A raised turret stands on the deck of an outdoor robot's sheet-metal body. This part closes its front.

Datum is the deck's top face, at the turret's front edge. There the turret is 356 mm wide outside. Its flat roof is 126 mm higher, and the roof's front corner line would lie 117 mm further back, where the turret is 264 mm wide. The two side walls lean in evenly between these widths, and run into the roof over an outside radius of 18 mm. All neighbours, deck included, are 2 mm aluminium sheet that can be welded.

It must shed rain, show no sharp edge to passers-by, and take a leaning hand. One per robot, 100 a year.

The neighbours are 2 mm aluminium, so this is 2 mm 5052 as well: it welds to them without a change of thickness and folds without cracking.

The face rises 126 mm over 117 mm, about 47 degrees, so water runs off it. The blank is close to a trapezium, about 352 mm wide at the deck and narrowing with the side walls.

The upper edge is rolled to an outside radius of 18 mm, the same as the turret's side edges. The front thus runs smoothly into the roof, no sharp edge is left there, and the weld lies on flat roof instead of on a corner. The roll also stiffens the top of the panel.

The two leaning sides are not rolled. Front and side walls touch only at their inner edges, and leave an open groove between square-cut edges 2.5 mm apart, which by itself would miss the need for no sharp edge. Each groove is therefore filled with weld over its whole length and dressed to a radius of 2 mm, flush with both sheets. This radius is centred on the edges that touch, so the weld stays as thick as the sheets.

There are no holes, so nothing here needs sealing but the welds. Laser cutting and one rolled edge need no special die at 100 a year. But the roll measures only 14 mm round its curve and ends at the sheet's edge, where a press brake has no flat to bear on. The blank is therefore cut with a further 20 mm beyond the roll, which is cut off after forming. The model shows the finished panel, without this strip.

The model, in CadQuery:

```python
"""Turret front, drawn where it stands on the robot: the deck's top face is at z = 600, the turret's front edge at y = 112, and y points forward."""

import cadquery as cq

Y = cq.Vector(0, 1, 0)
Z = cq.Vector(0, 0, 1)


def beside(points, t):
    """The open line that runs t to the left of the given one."""
    ways = [(cq.Vector(*b) - cq.Vector(*a)).normalized() for a, b in zip(points, points[1:])]
    lefts = [Z.cross(w) for w in ways]
    mitres = [(a + b) * (1 / (1 + a.dot(b))) for a, b in zip(lefts[:1] + lefts, lefts + lefts[-1:])]
    return [(p[0] + t * m.x, p[1] + t * m.y) for p, m in zip(points, mitres)]


def sheet_over(faces, t):
    """Sheet of thickness t laid on smoothly joined faces, with square-cut edges."""
    return cq.Workplane("XY").newObject([f.thicken(t) for f in faces]).combine()


SKIN = 2
BODY_X = 298
DECK_Z = 600
NOSE_Y = 522
TURRET_Z, TURRET_R = 726, 16
TURRET_X, TURRET_REAR, TURRET_FRONT = (178, 132), (-486, -408), (112, -5)  # at the deck, at the top


def facing(part, way):
    return part.faces().filter(lambda f: f.normalAt().dot(way) > 0.05).vals()


def turret_room():
    def profile(right, left):
        line = beside([(right[0], DECK_Z), (right[1], TURRET_Z), (left[1], TURRET_Z), (left[0], DECK_Z)], SKIN)
        return cq.Sketch().polygon([*line, line[0]]).vertices(">Y").fillet(TURRET_R).reset()

    across = profile(TURRET_X, [-x for x in TURRET_X])
    along = profile(TURRET_FRONT, TURRET_REAR)
    below_deck = cq.Workplane("XY", origin=(0, 0, DECK_Z)).rect(4 * NOSE_Y, 4 * NOSE_Y).extrude(-10 * SKIN)

    return (
        cq.Workplane("XZ")
        .placeSketch(across)
        .extrude(2 * NOSE_Y, both=True)
        .intersect(cq.Workplane("YZ").placeSketch(along).extrude(BODY_X, both=True))
        .cut(below_deck)
    )


# Finished panel: its blank is 20 longer beyond the roll, and is trimmed after forming.
# The grooves between front and side walls are filled with weld and dressed to a radius of 2.
front = sheet_over(facing(turret_room(), Y), SKIN)

result = front
```
